- Needed: 30 a year, to hold interchangeable feet under the shin of a walking robot.
- Datum: the middle of the foot's four screws, on its top face, z up.
- Shin: two upright cheeks 50 long in x, inner faces at y = 23.2 and -23.2. M3 bolts come through them from outside at x = 15 and -15, z = 9.5.
- Foot: bolts up against z = 0 with four screws on a 30 x 30 square, driven from above. One kind of foot takes M3 screws, the other 2.9 mm thread-forming ones.
- Load: 23 N sideways along x at the ground, 121 below the datum.
- Once the foot is on, it goes between the cheeks from below, and no spanner reaches the inside.
- Dry sand and dust.

The part has to turn a flat foot joint into two upright ones, which makes it a channel: a floor with a wall up each side. It is sintered in nylon standing on end, so the layers run round the corners and bending does not peel them apart.

The side load gives 23 N x 121 mm = 2.8 N m at the floor. Across screws 30 mm apart, that is 93 N on a pair, or 47 N each. The floor is 3.5 mm and the walls are 3 mm, with a 2 mm radius inside the corners where they meet.

The walls are 15 mm high, enough to surround the bolts at 9.5 mm. Since no spanner reaches inside, each bolt has a hexagonal pocket, 5.7 mm across flats and 1.5 mm deep, that keeps its nut from turning. The other 1.5 mm of wall takes the clamping.

The floor's holes are 3.4 mm and pass both kinds of screw. The walls' upper outside edges are chamfered, to lead the bracket in between the cheeks. It is 45.8 mm wide and the gap is 46.4 mm, which leaves 0.3 mm of play a side. Sintered parts can be 0.2 to 0.3 mm out, and the shin is sintered too: with no play, a wide bracket and a narrow gap would overlap by up to 0.6 mm and jam. The play takes up all of that, and the bolts then draw the cheeks against the bracket.

The part in CadQuery (millimetres):

```python
"""Foot bracket. The origin is 68 above the brief's datum: the foot's top face is at z = -68."""

import math

import cadquery as cq

M3_FREE = 3.4
NUT_AF = 5.5
NUT_SINK = 1.5
POCKET = 0.2  # play across the flats of a nut's pocket
FORK = 26.2  # from the middle to the cheeks' outer faces
KNEE_W = 50
KNEE_BOTTOM = -68
CHEEK_T = 3
CHEEK_PLAY = 0.3  # a side, between the cheeks: both parts are sintered
FOOT_SQUARE = 30
FLOOR_T = 3.5
UPSTAND_H = 15
SIDE_BOLT_Z = -58.5
FOOT_BLEND = 2


def both(size):
    return -size / 2, size / 2


SIDE_BOLTS = [(x, SIDE_BOLT_Z) for x in both(FOOT_SQUARE)]
FOOT_HOLES = [(x, y) for x in both(FOOT_SQUARE) for y in both(FOOT_SQUARE)]


def make_foot_bracket():
    inside = FORK - CHEEK_T - CHEEK_PLAY
    floor = cq.Workplane("XY", origin=(0, 0, KNEE_BOTTOM))
    channel = floor.workplane(offset=FLOOR_T).box(
        KNEE_W, 2 * (inside - CHEEK_T), UPSTAND_H, centered=(True, True, False)
    )
    side_holes = (
        cq.Workplane("XZ").pushPoints(SIDE_BOLTS).circle(M3_FREE / 2).extrude(FORK, both=True)
    )
    nut_pockets = (
        cq.Workplane("XZ")
        .pushPoints(SIDE_BOLTS)
        .polygon(6, (NUT_AF + POCKET) / math.cos(math.pi / 6))
        .extrude(inside - CHEEK_T + NUT_SINK, both=True)
    )
    foot_holes = floor.pushPoints(FOOT_HOLES).circle(M3_FREE / 2).extrude(FLOOR_T)
    return (
        floor.box(KNEE_W, 2 * inside, UPSTAND_H, centered=(True, True, False))
        .edges("|X").edges(">Z").chamfer(0.8)
        .cut(channel)
        .edges("|X").edges(">>Z[1]").fillet(FOOT_BLEND)
        .cut(side_holes)
        .cut(nut_pockets)
        .cut(foot_holes)
    )


result = make_foot_bracket()
```
